Right half of the body of a standing electric unicycle: it covers the wheel and houses the controller. Datum: centre of the round light on its side, y up, z outward from the wheel's middle plane; the axle is at y -53.

- Tyre 406 x 54 mm turns inside.
- Metal hanger: four M5 screws at x ±15, y -81 and -121, on a face at z 53. Its tongue, 45 mm wide, backs the bay's ledge at z 40.5, up to y -17.5. Its foot, as wide, comes out through the dome between y -136.5 and -160 and carries the pedal.
- Other body half: five 3.5 mm screws, 217 to 227 mm from the axle. Each passes two 2 mm tabs of the handle's channel, held between the halves.
- Outer ring, round the light ring: four 3.5 mm screws, 182.5 mm from the datum, with lugs on z 43.
- Carrying handle, loaded with 140 N: its bracket takes two M4 screws in this half, at x -46.4, y 169.5 and x -94.5, y 149.6, on a face at z 9.7.
- Pedal: a 12 x 5 mm magnet at x 45, y -51 holds it folded.
- Light ring: radii 163.7 to 190.5, standing on z 43, removable without tools once the pedal is off.
- Controller cover: 172 mm wide, y -22 to 163, sealed on a ledge at z 43. Two hooks at x ±49.5 hold it below, and two 3.5 mm screws, 170 mm from the datum, above.
- Leads: the motor's enter through the bay's lower wall, those from the other half through the trough at y 173.
- Vent: a 10 mm membrane on the bay's floor, at x 68, y 118.
- Heat sink: 140 x 104 mm, back at z 36.7, sealed to the bay's floor by a 1.2 mm bead round the fins; its fins, 84 x 56 mm about y 34, need the wheel's air. Circuit board: 120 x 92 mm at z 45, centred on y 77.

A calf pushes on the cover with up to 850 N. IP65, -10 to 45 °C, 50,000 a year.

The shell must keep a bay dry, clear a turning tyre and pass a calf's push to the hanger. Polycarbonate is tough in the cold, and injection moulding forms all of this in one piece with 2.5 mm walls.

The bay's floor lies at z 35.5, so its back is 6 mm from the tyre's side. A 2 mm mudguard wall runs over the wheel's upper half at 209.4 mm from the axle, 6.4 mm outside the tread. A window of 88 x 84 mm in the floor lets the fins through. The bosses for board and heat sink have blind holes, so no screw opens the bay to spray.

Behind the dome, ribs 1.7 to 1.8 mm thick at the root run beside the hanger and on under the bay's side walls, where they are 1.4 mm, with others across them. They take the 850 N to the hanger. The screw holes are 7.4 mm, for pressed-in 7.5 mm steel sleeves that keep the M5 clamp off the plastic.

Eight slots in the trough accept snap hooks on the light ring.

The model, in CadQuery:

```python
"""Board shell."""

import math
import cadquery as cq

AXLE_Y = -53  # the axle, under the light ring's centre
WALL = 2.5
DOME_R, DOME_EDGE, DOME_TOP = 163.4, 56, 65
FLOOR = 43  # the trough under the light ring, and the ledge of the bay
SKIRT_R, SKIRT_SLOPE = 193.5, 0.5
BAY_HALF, BAY_BOTTOM = 86.5, -22.5
RECESS_HALF, RECESS_BOTTOM, RECESS_TOP, RECESS_FLOOR = 77, -13, 132, 35.5
GUARD_R, GUARD_WALL, GUARD_END = 209.4, 2, -46  # mudguard, about the axle
BAY_PIPS = [(x, y) for x in (-64, 64) for y in (-5, 125)]
LEAD_HOLE = (30, 20, 173)  # wide, high, y
SINK_WINDOW = (88, 84, 44)
HOOK_X, HOOK_WIDTH, HOOK_TOP = 49.5, 13, 48.5
HANGER_SCREWS = [(x, y) for x in (-15, 15) for y in (-81, -121)]
SLEEVE_D = 7.5
SHELL_SCREWS = [(221, -35), (221, 35), (217.3, -60), (217.3, 60), (227, 12)]  # radius and angle about the axle
SHELL_SCREW_SEAT = 14
RING_LUG_R, RING_LUGS = 182.5, (-150, -26, 26, 150)  # angles run clockwise from the top
COVER_LUG_R, COVER_LUGS = 170, (-20, 20)
LUG_BOSS = 11
SNAPS, SNAP_WIDTH = (-160, -110, -58, -12, 12, 58, 110, 160), 8
SPRUE_AT = (0, -28)  # behind the folded pedal
MAGNET_AT, MAGNET_D, MAGNET_LENGTH = (45, -51), 12, 5
RIB, RIB_X, RIB_FOOT = 1.9, (32, 88), RECESS_FLOOR - WALL  # a grid of ribs carries the calf's push from the bay's walls to the hanger
VENT_AT = (68, 118)
RIM_Y = -20
SHELL_EDGE = (215, 215, 214.5, 214, 213.5, 213.5, 213.5, 214, 214.5, 214.5, 213.5, 210.5, 205, 197, 189, 183, 179.5, 177.5, 177)  # its radius at every 10 degrees from the top
LIGHT_R = 191
SEAL_WIDTH = 24
NOTCH_TOP = 51.4
HINGE_Y = -146
HINGE_Z = 77.5
PEDAL_HALF_THICK = 9.5
STOP = 10
GRIP = 1.5
TREAD = HINGE_Z - PEDAL_HALF_THICK
HANGER_HALF = 22.5
HANGER_FRONT = 53
CHANNEL_WALL = 2
PIVOT = (-82, 177)
PIVOT_LEAN = 22.5
BRACKET_SHEET = 2.5
BRACKET_HALF = 7.2
BRACKET_SCREWS = [(30, -20.5), (-22, -20.5)]
PAPER = 0.5
CELL_LENGTH = 65
CELL_PITCH = 19.6
CELL_ROWS = (23.5, 90.1)
SLEEVE = 0.4
NICKEL = 0.3
PACK_ENDS = [y + way * (CELL_LENGTH / 2 + NICKEL + PAPER + SLEEVE) for y, way in zip(CELL_ROWS, (-1, 1))]
PACK_PLAY = 0.1
PACK_RIB_X = 1.5 * CELL_PITCH
BOARD_Y = 77
BOARD_Z = 45
BOARD_THICK = 1.6
BOARD_HOLES = [(x, y) for x in (-55, 55) for y in (-22, 41)]
SINK_Z = 36.7
SINK_BASE = 3
SINK_SCREWS = [(x, y) for x in (-64, 64) for y in (6, 88)]
BOARD_TOP = BOARD_Z + BOARD_THICK


def clock(radius, angle, centre=(0, 0)):
    """The point at an angle clockwise from the top."""
    return centre[0] + radius * math.sin(math.radians(angle)), centre[1] + radius * math.cos(math.radians(angle))


def spun(point, angle, about=(0, 0)):
    """A point turned anticlockwise about the origin, then moved to about."""
    c, s = math.cos(math.radians(angle)), math.sin(math.radians(angle))
    return about[0] + point[0] * c - point[1] * s, about[1] + point[0] * s + point[1] * c


def lean(height, degrees):
    return height * math.tan(math.radians(degrees))


def oblong(x0, y0, x1, y1, radius=0):
    """A rectangular face, with round corners if it has a radius."""
    corners = [cq.Vector(x, y, 0) for x, y in ((x0, y0), (x1, y0), (x1, y1), (x0, y1))]
    ways = [cq.Vector(x, y, 0) for x, y in ((1, 0), (0, 1), (-1, 0), (0, -1))]  # along the side after each corner
    arrivals = ways[-1:] + ways[:-1]
    starts = [p - way * radius for p, way in zip(corners, arrivals)]
    ends = [p + way * radius for p, way in zip(corners, ways)]
    rounds = [cq.Edge.makeTangentArc(a, way, b) for a, way, b in zip(starts, arrivals, ends)] if radius else []
    sides = [cq.Edge.makeLine(b, a) for b, a in zip(ends, starts[1:] + starts[:1])]
    return cq.Face.makeFromWires(cq.Wire.assembleEdges(rounds + sides))


def turned(corners, at=(0, 0)):
    """A section of (r, z) corners revolved about z."""
    return cq.Workplane("XZ").polyline(corners).close().revolve(360, (0, 0), (0, 1)).translate((at[0], at[1], 0)).val()


def peg(at, *steps):
    """A round, drafted boss or hole: (diameter, z) from below upward."""
    return turned([(0, steps[0][1]), *[(d / 2, z) for d, z in steps], (0, steps[-1][1])], at)


def stacked(*levels, ruled=True):
    """A solid through outlines at heights: (face, z)."""
    return cq.Solid.makeLoft([face.outerWire().moved(cq.Location((0, 0, z))) for face, z in levels], ruled)


def wedge(x0, y0, x1, y1, z0, z1, draft, radius=0):
    """A block that has these sizes at z0, and narrows toward z1 by the draft."""
    d = lean(abs(z1 - z0), draft)
    return stacked((oblong(x0, y0, x1, y1, radius), z0), (oblong(x0 + d, y0 + d, x1 - d, y1 - d, radius and radius - d), z1))


def swung(shape, angle):
    """Turned clockwise from the top."""
    return shape.rotate(cq.Vector(0, 0, 0), cq.Vector(0, 0, 1), -angle)


def group(shapes):
    """Several shapes on one workplane."""
    return cq.Workplane("XY").newObject(shapes)


def bracket_screws():
    return [spun(p, PIVOT_LEAN, PIVOT) for p in BRACKET_SCREWS]


def shell_screws():
    return [clock(r, a, (0, AXLE_Y)) for r, a in SHELL_SCREWS]


def lug_screws():
    return [clock(RING_LUG_R, a) for a in RING_LUGS] + [clock(COVER_LUG_R, a) for a in COVER_LUGS]


def board_screws():
    return [(x, BOARD_Y + y) for x, y in BOARD_HOLES]


def shell_body(depth):
    """All that lies more than depth under the shell's skin: dome, trough and skirt, less the bay."""
    floor, edge = FLOOR - depth, DOME_R - depth
    sag = lambda r: DOME_TOP - depth - (DOME_TOP - DOME_EDGE) * (r / DOME_R) ** 2
    brow, crown, wall, skirt = (edge - 0.35, sag(edge)), (edge - 1.6, sag(edge - 1.25)), (edge - 0.32, sag(edge) - 1.2), SKIRT_R - depth / 4
    bay = wedge(-BAY_HALF - depth, BAY_BOTTOM - depth, BAY_HALF + depth, LIGHT_R - 10, floor, 70, -1.5, 14.5 + depth)
    recess = wedge(-RECESS_HALF - depth, RECESS_BOTTOM - depth, RECESS_HALF + depth, RECESS_TOP + depth, RECESS_FLOOR - depth, floor + 1, -3, 6 + depth)
    return (
        cq.Workplane("YZ")
        .moveTo(0, sag(0))
        .bezier([(0, sag(0)), (crown[0] / 2, sag(0)), crown])
        .bezier([crown, brow, wall])
        .lineTo(edge, floor)
        .lineTo(skirt, floor)
        .lineTo(skirt + 50, floor - 50 * SKIRT_SLOPE)
        .lineTo(skirt + 50, -10)
        .lineTo(0, -10)
        .close()
        .revolve(360, (0, 0), (0, 1))
        .cut(group([bay.intersect(peg((0, 0), (2 * DOME_R + 10, 0), (2 * DOME_R + 10, 80)))]))
        .cut(group([recess]))
    )


def shell_edge():
    """All within the shell's outline, inside the outer ring's."""
    points = [clock(SHELL_EDGE[abs(a) // 10], a, (0, RIM_Y)) for a in range(-180, 180, 10)]
    return cq.Workplane("XY", origin=(0, 0, -5)).spline(points, periodic=True, makeWire=True).extrude(80)


def shell_wells(hand):
    """Screw wells, as (outside, hole). hand: 1 on the board side, -1 on the battery side."""
    wells = []
    for x, y in shell_screws():
        at, bore = (hand * x, y), 4 if hand > 0 else 2.9
        wells.append((peg(at, (7.6, CHANNEL_WALL), (7.9, SHELL_SCREW_SEAT - 4), (11, SHELL_SCREW_SEAT - 1), (11.8, 50)),
                      peg(at, (bore - 0.12, CHANNEL_WALL - 0.5), (bore + 0.12, SHELL_SCREW_SEAT), (7.6, SHELL_SCREW_SEAT), (8.4, 51))))
    for x, y in bracket_screws():
        at, foot = (hand * x, y), BRACKET_HALF + BRACKET_SHEET
        wells.append((peg(at, (11, foot), (11.9, 50)), peg(at, (4.4, foot - 0.5), (4.5, foot + 3.5), (7.8, foot + 3.5), (8.6, 51))))
    for at in HANGER_SCREWS:
        wells.append((peg(at, (15, HANGER_FRONT), (15.6, 66)), peg(at, (SLEEVE_D - 0.1, HANGER_FRONT - 0.5), (SLEEVE_D - 0.06, HANGER_FRONT + WALL), (11, HANGER_FRONT + WALL), (11.5, 67))))
    return wells


def shell_openings(hand):
    """Holes and windows that open outward."""
    wide, high, y = LEAD_HOLE
    holes = [hole for _, hole in shell_wells(hand)]
    holes += [peg(at, (2.8, FLOOR - LUG_BOSS - 0.5), (3.02, FLOOR + 1)) for at in lug_screws()]
    holes.append(peg(VENT_AT, (3.9, RECESS_FLOOR - WALL - 0.5), (4.1, RECESS_FLOOR + 1)))
    holes.append(wedge(-wide / 2, y - high / 2, wide / 2, y + high / 2, FLOOR - WALL - 0.5, FLOOR + 1, -3, 3))
    holes.append(wedge(-HANGER_HALF - 1.5, -DOME_R - 2, HANGER_HALF + 1.5, HINGE_Y + STOP + 1, FLOOR - WALL - 0.5, 66, -3, 1))
    holes += [swung(wedge(-SNAP_WIDTH / 2 - 0.5, DOME_R + 0.1, SNAP_WIDTH / 2 + 0.5, DOME_R + 3.6, FLOOR - WALL - 0.5, FLOOR + 1, -1), a) for a in SNAPS]
    holes.append(peg(MAGNET_AT, (MAGNET_D + 0.1, TREAD - GRIP - MAGNET_LENGTH), (MAGNET_D + 0.25, 67)))
    if hand > 0:
        wide, high, y = SINK_WINDOW
        holes.append(wedge(-wide / 2, y - high / 2, wide / 2, y + high / 2, RECESS_FLOOR - WALL - 0.5, RECESS_FLOOR + 1, -3, 3))
        holes += [peg(at, (2.25, BOARD_TOP - 10.2), (2.45, BOARD_Z + 1)) for at in board_screws()]  # blind, to keep the bay dry
        holes += [peg(at, (2.25, SINK_Z + SINK_BASE - 10.2), (2.42, SINK_Z + 1)) for at in SINK_SCREWS]
    return holes


def shell_windows(hand):
    """Windows in the bay's lower wall, for the cover's hooks and the motor's leads; they open inward."""
    y0, y1, z0 = BAY_BOTTOM - WALL - 2, BAY_BOTTOM + 1.8, FLOOR - WALL - 1
    windows = [wedge(x - HOOK_WIDTH / 2 - 1, y0, x + HOOK_WIDTH / 2 + 1, y1, z0, HOOK_TOP, 3) for x in (-HOOK_X, HOOK_X)]
    if hand > 0:
        windows.append(wedge(-SEAL_WIDTH / 2, y0, SEAL_WIDTH / 2, y1, z0, 56, 3))
    return windows


def shell_ribs():
    """Behind the dome: ribs beside the hanger and under the bay's side walls, and ribs across them."""
    inner, outer = RIB_X
    rib = lambda x0, y0, x1, y1, foot=RIB_FOOT: wedge(min(x0, x1) - RIB / 2, y0 - RIB / 2, max(x0, x1) + RIB / 2, y1 + RIB / 2, DOME_TOP, foot, 0.6)
    rows = sorted({y for _, y in HANGER_SCREWS})
    ribs = [rib(-inner, y, inner, y, HANGER_FRONT + 1) for y in rows]
    for s in (1, -1):
        ribs += [rib(s * inner, 3 - math.sqrt(DOME_R ** 2 - inner ** 2), s * inner, RECESS_BOTTOM - 2), rib(s * outer, rows[0], s * outer, RECESS_TOP)]
        ribs += [rib(s * inner, y, s * outer, y) for y in rows]
    return ribs


hand = 1

# the hollow, less the mudguard and the screw wells that stand in it
guard = turned([(GUARD_R, 0), (GUARD_R + GUARD_WALL, 0), (GUARD_R + GUARD_WALL + 0.5, 50), (GUARD_R - 0.5, 50)], (0, AXLE_Y))
guard = guard.intersect(wedge(-250, GUARD_END, 250, 250, -1, 51, -1))
ties = [swung(wedge(-4, GUARD_R + 1, 4, r - 1.5, 50, SHELL_SCREW_SEAT - 6, 1), hand * a) for r, a in SHELL_SCREWS if r < GUARD_R + 10]  # wells close to the mudguard are tied to it
for x, y in bracket_screws():  # and so are those that carry the handle
    ties.append(swung(wedge(-WALL / 2, GUARD_R + 1, WALL / 2, math.hypot(x, y - AXLE_Y) - 4.8, 50, BRACKET_HALF + BRACKET_SHEET + 1.5, 0.6), math.degrees(math.atan2(hand * x, y - AXLE_Y))))
room = (
    shell_body(WALL)
    .cut(group([guard]))
    .cut(group([outside for outside, _ in shell_wells(hand)]))
    .cut(group([tie.translate(cq.Vector(0, AXLE_Y, 0)) for tie in ties]))
    .cut(group(shell_ribs()))
)

half = shell_body(0).intersect(shell_edge()).cut(room)
half = half.union(group([peg(at, (7.2, FLOOR - LUG_BOSS), (7.5, FLOOR - 1)) for at in lug_screws()]))
half = half.union(group([peg(MAGNET_AT, (MAGNET_D + 4.4, TREAD - GRIP - MAGNET_LENGTH - 2), (MAGNET_D + 4.6, 62.5), (MAGNET_D + 4.4, DOME_TOP))]))
half = half.union(group([peg(SPRUE_AT, (9, DOME_TOP - 1), (8.6, DOME_TOP))]))
if hand > 0:
    half = half.union(group([peg(at, (6.6, RECESS_FLOOR - 1), (6.2, BOARD_Z)) for at in board_screws()]))
    half = half.union(group([peg(at, (6.4, SINK_Z + SINK_BASE - 11.7), (6.7, RECESS_FLOOR - 1), (6.6, SINK_Z)) for at in SINK_SCREWS]))
else:  # the other half only: a tongue at the bay's lower edge, a pip in each corner, and two ribs that the battery stands on
    half = half.union(group([wedge(0.4 - SEAL_WIDTH / 2, BAY_BOTTOM - 1, SEAL_WIDTH / 2 - 0.4, BAY_BOTTOM + 2, FLOOR - 1, NOTCH_TOP, 1)]))
    half = half.union(group([peg(at, (6, RECESS_FLOOR - 1), (5.4, RECESS_FLOOR + 0.8)) for at in BAY_PIPS]))
    half = half.union(group([wedge(x - RIB / 2, RECESS_BOTTOM - 1.5, x + RIB / 2, PACK_ENDS[0] - PACK_PLAY, RECESS_FLOOR - 1, FLOOR - 0.2, 0.6) for x in (-PACK_RIB_X, PACK_RIB_X)]))

result = half.cut(group(shell_openings(hand) + shell_windows(hand)))
```
